- Links the load plate, ball blocks and belt of a linear module.
- Millimetres from the block faces' centre; x along stroke, z up.
- Blocks below: centres (±50, ±44), 34 wide, steel bodies 58 long, M4 threads on 26 x 26, grease inlets (±17, ±44).
- Plate at z 27.5: M6 screws (±20, ±25) and (±80, ±25), 6 mm dowels (±20, 0), grease ports (±29, 0).
- Two AT5 belt ends, 70 wide, tooth roots at z 19.65. Each pulls up to 2,900 N (estimated, hot) under a bar 64 wide, with M4 screws at (±102.5, ±25).
- Grease nipples at x 0, z 4 on both sides; 6 x 3 magnet at x 15, z 5 on the −y side.
- Room: 129 wide up to z 11, 66.5 above; 660 between buffers at y ±54, z 5; stroke 350.
- 11.3 kN down, moving; at most 43.5 kN down, 21.7 kN up and 12.6 kN sideways.
- 5 to 50 °C, light dust; 1,500 yearly.

The room sets the section: wings 127 mm wide and 10 mm thick over the blocks, and a 64 mm neck up to the plate. It is constant, so I saw the carriage from a 6061-T6 extrusion and mill the seats. At 240 mm long it leaves 420 mm of stroke.

Each wing takes up to 21,750 N on a 12 mm lever. Over the blocks' steel bodies, screw recesses leave 84 mm: 261,000 / (84 × 10² / 6) = 186 MPa, where the alloy yields at 240. Moving, with 5,650 N, it is 48 MPa.

Sideways, a rib 2.5 mm high pushes two blocks over 54 mm each: 12,600 / 270 mm² = 47 MPa.

Each belt end lies in seven tooth gaps, milled into a step. The teeth hold (7 × 64 − 9) × 3.53 N/mm = 1,550 N. Squeezing with 5.5 kN adds an estimated 1,650 N, to be tested.

The outer plate screws' holes leave 3 mm at the neck's ends, so their threads start below the steps.

Three long drillings and a cross drilling feed all blocks from either nipple.

The part in CadQuery (millimetres):

```python
"""Carriage."""

import math
import cadquery as cq


def both(*offsets):
    return sorted(side * offset for offset in offsets for side in (-1, 1))


def grid(xs, ys):
    return [(x, y) for x in xs for y in ys]


PITCH = {4: 0.7, 5: 0.8, 6: 1, 8: 1.25}
CLEAR = {4: 4.5, 5: 5.5, 6: 6.6, 8: 9}
RUN_OUT = 2.5  # pitches of core hole under a blind thread
SEAT_Z = 11
AXIS_Z = 33
LUBE_Z = 43
RAIL_Y = 44
BLOCK_X = 50
BLOCK_L = 74
BLOCK_W = 34
BLOCK_H = 28
BLOCK_HOLES = 26
RETURN_L = 8
BLOCK_PORT = (BLOCK_L - RETURN_L) / 2
BELT_PITCH = 5
TOOTH_H, TOOTH_TIP = 1.2, 2.5
PULLEY_D = 51.3
LAND_Z = AXIS_Z + PULLEY_D / 2
CARRIAGE_L = 240
NECK_W = 64
PLATE_Z = 66.5
CARRIAGE_Z = SEAT_Z + BLOCK_H
CARRIAGE_H = PLATE_Z - CARRIAGE_Z
WING_W, WING_T, STEP_T = 127, 10, LAND_Z - CARRIAGE_Z
RIB_Y, RIB_L, RIB_W, RIB_H = RAIL_Y - BLOCK_W / 2, 150, 7, 2.5  # the blocks lie against the ribs
BLOCK_SCREWS = [(x + dx, y + dy) for x, y in grid(both(BLOCK_X), both(RAIL_Y))
                for dx, dy in grid(both(BLOCK_HOLES / 2), both(BLOCK_HOLES / 2))]
BLOCK_GRIP = 5
SPOT_D = 8
ORING_DEPTH = 1.2
GALLERY_D, GALLERY_Z, GALLERY_THREAD, DUCT_D = 3.3, LUBE_Z - CARRIAGE_Z, 7, 3  # grease drillings
BLOCK_FEEDS, RISERS = grid(both(BLOCK_X - BLOCK_PORT), both(RAIL_Y)), grid(both(29), [0])
GALLERIES = [(y, CARRIAGE_L / 2 - x + DUCT_D) for x, y in BLOCK_FEEDS + RISERS if x < 0]  # place, depth
CROSS_D, NIPPLE_BORE = 2.8, 9
NIPPLE_SEAT_D = 6.5
NIPPLE_SEAT = 3
MAGNET_D, MAGNET_H, MAGNET_X = 6, 3, 15
GRIP_TEETH = 7
GAP_FLANK = 30
GAP_XS = [CARRIAGE_L / 2 - (i + 0.5) * BELT_PITCH for i in range(GRIP_TEETH)]
NECK_L = 2 * GAP_XS[-1] - TOOTH_TIP  # the solid neck between the steps seats the plate and takes all its screws
SCREW_Y, ANCHOR_THREAD = 25, 10  # the depth
ANCHORS = grid(both(GAP_XS[GRIP_TEETH // 2]), both(SCREW_Y))
NECK_SCREWS, END_SCREWS = grid(both(20), both(SCREW_Y)), grid(both(80), both(SCREW_Y))
PLATE_THREAD = 14
END_CLEAR = CARRIAGE_H - PLATE_THREAD  # the end screws stand near the neck's ends, so their threads begin under the steps
PLATE_DOWELS = grid(both(20), [0])
DOWEL_D = 6
DOWEL_IN = 10
DOWEL_SEAT_D = DOWEL_D - 0.02  # a round and a diamond pin, m6, are pressed into the carriage
GLUE_PLAY = 0.1
BASE = (True, True, False)


def drilled(d, depth, mouth_d=0, mouth=0):
    """A blind hole with the drill's point, for cutEach; its mouth may be wider."""
    wide = [(mouth_d / 2, 0), (mouth_d / 2, -mouth)] if mouth else []
    tool = (
        cq.Workplane("XZ")
        .polyline([(0, 0), *wide, (d / 2, -mouth), (d / 2, -depth), (0, -depth - 0.3 * d)])
        .close()
        .revolve(360, (0, 0, 0), (0, 1, 0))
        .val()
    )
    return lambda loc: tool.moved(loc)


def tapped(d, depth):
    """A blind thread, for cutEach."""
    pitch = PITCH[d]
    return drilled(d - pitch, depth + RUN_OUT * pitch, d, depth)


def reamed(d, depth):
    """A blind H7 hole, for cutEach."""
    return drilled(round(d - 0.2, 1), depth + 1, d, depth)


# wings, and a step for each belt clamp
carriage = (
    cq.Workplane("XY")
    .box(CARRIAGE_L, WING_W, WING_T, centered=BASE)
    .union(cq.Workplane("XY").box(CARRIAGE_L, NECK_W, STEP_T, centered=BASE))
)

# belt gaps
tip = TOOTH_TIP / 2
root = tip + TOOTH_H * math.tan(math.radians(GAP_FLANK))
gap = (
    cq.Workplane("XZ")
    .polyline([(root, 0), (tip, -TOOTH_H), (-tip, -TOOTH_H), (-root, 0)])
    .close()
    .extrude(NECK_W / 2, both=True)
)
for x in both(*GAP_XS):
    carriage = carriage.cut(gap.translate((x, 0, STEP_T)))

# neck and ribs; the last gap ends square at the neck
carriage = carriage.union(cq.Workplane("XY").box(NECK_L, NECK_W, CARRIAGE_H, centered=BASE))
carriage = carriage.union(
    cq.Workplane("XY")
    .pushPoints(grid([0], both(RIB_Y - RIB_W / 2)))
    .rect(RIB_L, RIB_W)
    .extrude(-RIB_H)
)

step = cq.Workplane("XY", origin=(0, 0, STEP_T))
top = cq.Workplane("XY", origin=(0, 0, CARRIAGE_H))
bottom = cq.Workplane(cq.Plane(origin=(0, 0, 0), xDir=(1, 0, 0), normal=(0, 0, -1)))
end = cq.Workplane("YZ", origin=(CARRIAGE_L / 2, 0, 0))
side = cq.Workplane("XZ", origin=(0, -WING_W / 2, 0))

carriage = (
    carriage.copyWorkplane(step)
    .pushPoints(ANCHORS)
    .cutEach(tapped(4, ANCHOR_THREAD), True)
    .copyWorkplane(top)
    .pushPoints(BLOCK_SCREWS)  # table for square blocks 15
    .cboreHole(CLEAR[4], SPOT_D, CARRIAGE_H - BLOCK_GRIP)
    .copyWorkplane(bottom)
    .pushPoints(BLOCK_FEEDS)
    .cboreHole(DUCT_D, SPOT_D, ORING_DEPTH, GALLERY_Z)
    .copyWorkplane(top)
    .pushPoints(NECK_SCREWS)
    .cutEach(tapped(6, PLATE_THREAD), True)
    .copyWorkplane(top)
    .pushPoints(END_SCREWS)
    .cutEach(drilled(CLEAR[6], END_CLEAR), True)
    .copyWorkplane(top)
    .pushPoints(END_SCREWS)
    .hole(6)
    .copyWorkplane(top)
    .pushPoints(PLATE_DOWELS)
    .cutEach(reamed(DOWEL_SEAT_D, DOWEL_IN), True)
    .copyWorkplane(top)
    .pushPoints(RISERS)
    .cboreHole(DUCT_D, SPOT_D, ORING_DEPTH, CARRIAGE_H - GALLERY_Z)
)

for y, depth in GALLERIES:
    carriage = (
        carriage.copyWorkplane(end)
        .pushPoints([(y, GALLERY_Z)])
        .cutEach(drilled(GALLERY_D, depth, 4, GALLERY_THREAD), True)
    )

for plane, y in (("XZ", -WING_W / 2), ("ZX", WING_W / 2)):
    nipple = cq.Workplane(plane, origin=(0, y, GALLERY_Z))
    carriage = (
        carriage.copyWorkplane(nipple)
        .pushPoints([(0, 0)])
        .hole(CROSS_D, WING_W / 2)
        .copyWorkplane(nipple)
        .pushPoints([(0, 0)])
        .cboreHole(DUCT_D, NIPPLE_SEAT_D, NIPPLE_SEAT, NIPPLE_BORE)
    )

carriage = (
    carriage.copyWorkplane(side)
    .pushPoints([(MAGNET_X, WING_T / 2)])
    .hole(MAGNET_D + GLUE_PLAY, MAGNET_H)
)

result = carriage
```
